This bar drives ten bamboo sticks, 3 to 4 mm thick, through meat: it must carry them 24 mm above the deck at a 24.5 mm pitch, let them be laid in from above, and push their blunt ends with 20 N each. It rides on two 16 mm rods 27 mm above the deck and 134 mm either side of its middle, through sliders 42 mm long with lengthwise M4 screws 17.5 mm either side of each rod, and is driven at its middle by a lug with a foot 12 mm wide and 42 mm high, centred 30 mm above the deck, with M4 screws 32 mm apart. At the back stop the lug pulls up with 970 N and against the supports with 950 N; the bar travels 205 mm between supports 258 mm apart, over two screw heads that stand 4.6 mm above the deck, is washed daily, and 1,000 are made a year.

The sliders need a wall at each end and the sticks need two lines of contact, so I fold a channel, open upward, from 2 mm 304. It is laser cut, bent and polished; the lug's holes are drilled afterwards in a jig.

The walls stand 42 mm apart inside to take the sliders. The left one has ten notches, 4.5 mm wide with 13 mm mouths, that hold the sticks' height and pitch. The right one has none and pushes the ends. A tab in its middle rises to 50.5 mm for the lug's upper screw.

The floor runs 6 mm above the deck, 1.4 mm clear of the screw heads. Rod holes of 18 mm leave 1 mm all round, so only the sliders touch the rods. At the back stop the bar bends with 485 N x 134 mm = 65 Nm; the notched section has about 800 mm³, which gives 82 MPa, and the sideways pull adds some 30, against a yield of 215.

CAD program (CadQuery, mm):

```python
"""Push bar."""

import cadquery as cq

THICK_SHEET = 2
SHEET_CORNER = 3
M4_HOLE = 4.5
EDGE = 0.5  # the tab ends this far below the top of the lug's foot
LANES, PITCH, STICK_Z = 10, 24.5, 24
STICK_D = 3.5
NOTCH_W, NOTCH_MOUTH, NOTCH_FLARE = 4.5, 13, 7
NOTCH_Z = STICK_Z + (NOTCH_W - STICK_D) / 2
LANE_YS = [PITCH * (i - (LANES - 1) / 2) for i in range(LANES)]
ROD_Y = 134
ROD_Z = 27
BAR_L, BAR_W, BAR_FLOOR, BAR_TOP = 316, 46, 6, 44
BAR_ROD_HOLE, BAR_TAB_W = 18, 24  # the tab carries the lug's upper screw
SLIDER_PITCH = 35
BLOCK_L = 42
BLOCK_PITCH = 32
LUG_Z = 30
SIDES = (-1, 1)
SLIDER_SCREW_YS = [side * ROD_Y + s * SLIDER_PITCH / 2 for side in SIDES for s in SIDES]
LUG_SCREW_ZS = [LUG_Z + s * BLOCK_PITCH / 2 for s in SIDES]


def channel(width, height, length, t, bend_r):
    """A U of sheet that lies along Y on its web."""
    outer = (
        cq.Workplane("XY")
        .box(width, length, height, centered=(True, True, False))
        .edges("|Y and <Z")
        .fillet(bend_r + t)
    )
    inner = (
        cq.Workplane("XY", origin=(0, 0, t))
        .box(width - 2 * t, length, height, centered=(True, True, False))
        .edges("|Y and <Z")
        .fillet(bend_r)
    )
    return outer.cut(inner)


def notch(depth, width=NOTCH_W):
    """A stick's seat round the origin, which flares toward an edge that lies depth above it."""
    throat = depth - NOTCH_FLARE
    return (
        cq.Workplane("YZ")
        .moveTo(-width / 2, 0)
        .threePointArc((0, -width / 2), (width / 2, 0))
        .lineTo(width / 2, throat)
        .lineTo(NOTCH_MOUTH / 2, depth)
        .lineTo(-NOTCH_MOUTH / 2, depth)
        .lineTo(-width / 2, throat)
        .close()
        .extrude(-BAR_W)
    )


def bar_blank():
    """The sticks lie in the notches of the left wall, and the right wall pushes their ends."""
    tab_top = LUG_Z + BLOCK_L / 2 - EDGE
    walls = (
        cq.Workplane("YZ")
        .rect(BAR_L, 2 * BAR_TOP)
        .extrude(BAR_W, both=True)
        .edges("|X")
        .fillet(SHEET_CORNER)
    )
    tab = (
        cq.Workplane("YZ")
        .rect(BAR_TAB_W, 2 * tab_top)
        .extrude(BAR_W, both=True)
        .edges("|X")
        .fillet(SHEET_CORNER)
    )
    rod_holes = (
        cq.Workplane("YZ")
        .pushPoints([(s * ROD_Y, ROD_Z) for s in SIDES])
        .circle(BAR_ROD_HOLE / 2)
        .extrude(BAR_W, both=True)
    )
    slider_holes = (
        cq.Workplane("YZ")
        .pushPoints([(y, ROD_Z) for y in SLIDER_SCREW_YS])
        .circle(M4_HOLE / 2)
        .extrude(BAR_W, both=True)
    )
    above_left_wall = (
        cq.Workplane("YZ", origin=(0, 0, BAR_TOP))
        .rect(BAR_L, tab_top, centered=(True, False))
        .extrude(-BAR_W)
    )
    blank = (
        channel(BAR_W, tab_top - BAR_FLOOR, BAR_L, THICK_SHEET, THICK_SHEET)
        .translate((0, 0, BAR_FLOOR))
        .intersect(walls.union(tab))
        .cut(rod_holes)
        .cut(slider_holes)
        .cut(above_left_wall)
    )
    seat = notch(BAR_TOP - NOTCH_Z)
    for y in LANE_YS:
        blank = blank.cut(seat.translate((0, y, NOTCH_Z)))
    return blank


lug_holes = (
    cq.Workplane("YZ")
    .pushPoints([(0, z) for z in LUG_SCREW_ZS])
    .circle(M4_HOLE / 2)
    .extrude(BAR_W)
)

result = bar_blank().cut(lug_holes)
```
